Design the plate on which a low vehicle lifts 1,000 kg racks, with the load up to 100 mm off centre. Datum: its turning axis, x to the bow.

- It is carried by a disc of 500 mm diameter with M5 threads, eight on a 232 mm circle and eight on 390, and two 8 mm dowels at (±238, 0).
- It turns fully and must stay inside a 1,200 mm circle. At rest it may not overhang the 820 mm wide body.
- Two locating pins stand on it at (305, -128) and (-305, 128), with 19.7 mm spigots and M8 screws from below.
- A camera looks up through its centre. Four fixed lamps, 24 mm wide, shine up on a 114 mm circle.
- Four steel nuts of 16 mm diameter for eye bolts sit at (±412.5, ±234).
- Nothing but the pins may rise above the top face. Keep it under 30 kg.

We need 300 a year.

The worst case is a rack that bears only on the ends. With the load 100 mm off, one end takes 5.9 kN, 262 mm beyond the disc. In 12 mm plate 768 wide that averages about 83 MPa, which 6061-T6 carries easily. Steel of that thickness would break the mass limit.

The plate is 1,024 by 768 mm, cut flat. An arc of R541 takes off the corners so that they stay inside the circle, and large blends of R200 and R300 leave no point to catch a leg.

The M5 heads sink 6 mm and end 1 mm below the face. A 3 mm deep seat of 66 mm holds the camera's pane. The four 34 mm lamp holes stand at right angles, so the fixed lamps show at every quarter turn.

The dowel holes are 8.2 mm, for easy fitting. Four M6 holes lie at the mirrored pin positions. The edges of outline and holes are broken by 0.3 mm on both faces.

The part in CadQuery (millimetres):

```python
"""Deck."""

import math
import cadquery as cq

EDGE_BREAK = 0.3  # cut edges that a hand meets are chamfered so much, or tumbled
CLEAR = {3: 3.4, 4: 4.5, 5: 5.5, 6: 6.6, 8: 9, 10: 11}
SIDES = (-1, 1)
PANE_T = 3


def ring_of(radius, count, start=0):
    return [polar(radius, start + 360 * k / count) for k in range(count)]


def polar(radius, angle, about=(0, 0)):
    return about[0] + radius * math.cos(math.radians(angle)), about[1] + radius * math.sin(math.radians(angle))


def grid(pitch, about=(0, 0)):
    return [(about[0] + i * pitch[0] / 2, about[1] + j * pitch[1] / 2) for i in SIDES for j in SIDES]


DECK_T = 12
DECK_SIZE = (1024, 768)
DECK_R = 541
DECK_BLENDS = (200, 300)
DECK_WINDOW_D, DECK_WINDOW_BORE, LAMP_HOLE, LAMPS = 66, 58, 34, ring_of(57, 4)
DECK_SCREWS, DECK_SCREW_SEAT = ring_of(116, 8) + ring_of(195, 8), (9.5, 6)
DECK_DOWEL_HOLE = 8.2
DECK_DOWELS = ring_of(238, 2)
EYE_HOLE_D, EYE_HOLES = 16, grid((825, 468))
CONES = [(305, -128), (-305, 128)]
CONE_BORE = 20
SPARE_HOLES = [(x + s * 12, -y) for x, y in CONES for s in SIDES]


def rims(part):
    """The edges of a plate's outline and holes, on both faces."""
    return part.faces("<Z or >Z").edges()


def holes(part, table):
    """Through holes from {diameter: places}."""
    for d, places in table.items():
        part = part.pushPoints(places).hole(d)
    return part


part = (
    cq.Workplane("XY")
    .circle(DECK_R)
    .extrude(DECK_T)
    .intersect(cq.Workplane("XY").box(*DECK_SIZE, 3 * DECK_T))
)
part = part.edges("|Z").edges(">Y or <Y").fillet(DECK_BLENDS[0])
part = part.edges("|Z").edges(">X or <X").fillet(DECK_BLENDS[1])

part = (
    part.faces(">Z")
    .workplane(origin=(0, 0, DECK_T))
    .cboreHole(DECK_WINDOW_BORE, DECK_WINDOW_D, PANE_T)
    .pushPoints(DECK_SCREWS)
    .cboreHole(CLEAR[5], *DECK_SCREW_SEAT)
)
part = holes(part, {LAMP_HOLE: LAMPS, CONE_BORE: CONES, EYE_HOLE_D: EYE_HOLES, DECK_DOWEL_HOLE: DECK_DOWELS, 6: SPARE_HOLES})

result = rims(part).chamfer(EDGE_BREAK)
```
